Design the seat for a UAV's battery pack, which is lowered in from above and changed after every flight.

Datum: centre of the flat deck that the seat stands on, x lengthwise.
- Pack: 190 x 124 x 76 mm, 3.85 kg, edges rounded by 4 mm. It rests on a 5 mm soft pad on the seat.
- Stop the pack fore and aft at 3 g (113 N), with 2 to 3 mm of play at each end for easy loading.
- Two straps hold it down and sideways. They rise through the deck 62 mm either side of the centre line and must stay free.
- M4 screws fix the seat at (±75, ±45).
- Four board standoffs are set in the deck at (±30, ±40); leave 5 mm holes over them.
- As light as possible; 150 a year.

One folded sheet gives both a floor and two end stops. I laser cut it from 1 mm 5052-H32 and fold up the ends on the brake. This alloy takes the 1.5 mm inside radius without cracking, where a hard 7075 sheet would not.

The stops are 195 mm apart inside, 2.5 mm clear of the pack at each end. They are 18 mm high, because the floor, the pad and the pack's rounded edge use up the first 10 mm. With 113 N at the very top of a stop, the bend sees most where it runs into the floor: 113 x 17.5 = 1,980 N mm. Over 110 x 1² / 6 = 18.3 mm³ that is 108 MPa, a little over half the yield of 193 MPa.

The tray is 110 mm wide, which keeps it 7 mm inside the straps. Three windows of 46 x 62 mm take out weight between the screws.

The model, in FreeCAD:

```python
"""Battery tray."""

import FreeCAD as App
import Part
from FreeCAD import Vector

CORNERS = [(1, 1), (-1, 1), (-1, -1), (1, -1)]
CLEAR = {2.5: 2.9, 3: 3.4, 4: 4.5, 6: 6.6, 8: 8.5}


def four(x, y):
    return [(sx * x, sy * y) for sx, sy in CORNERS]


PAYLOAD_POSTS = four(75, 45)
BATTERY = (190, 124, 76)
TRAY_T = 1
TRAY_W = 110
TRAY_LIP = 18
TRAY_BEND = 1.5
TRAY_INSIDE = BATTERY[0] + 5
BOARD_HOLES = four(30, 40)


def tray_block(width, radius, z):
    """Block along y with its two long bottom edges rounded."""
    block = Part.makeBox(width, TRAY_W, TRAY_LIP, Vector(-width / 2, -TRAY_W / 2, z))
    edges = [e for e in block.Edges
             if abs(e.CenterOfMass.y) < 1e-6 and abs(e.CenterOfMass.z - z) < 1e-6]
    return block.makeFillet(radius, edges)


def tray_openings(screw_hole):
    openings = [Part.makeCylinder(screw_hole / 2, TRAY_T, Vector(x, y, 0)) for x, y in PAYLOAD_POSTS]
    openings += [Part.makeCylinder(2.5, TRAY_T, Vector(x, y, 0)) for x, y in BOARD_HOLES]
    for x in (-58, 0, 58):
        window = Part.makeBox(46, 62, TRAY_T, Vector(x - 46 / 2, -62 / 2, 0))
        upright = [e for e in window.Edges if abs(e.CenterOfMass.z - TRAY_T / 2) < 1e-6]
        openings.append(window.makeFillet(6, upright))
    return openings


outside = tray_block(TRAY_INSIDE + 2 * TRAY_T, TRAY_BEND + TRAY_T, 0)
inside = tray_block(TRAY_INSIDE, TRAY_BEND, TRAY_T)
part = outside.cut(inside)
part = part.cut(tray_openings(CLEAR[4]))

result = part.removeSplitter()
Part.show(result)
```
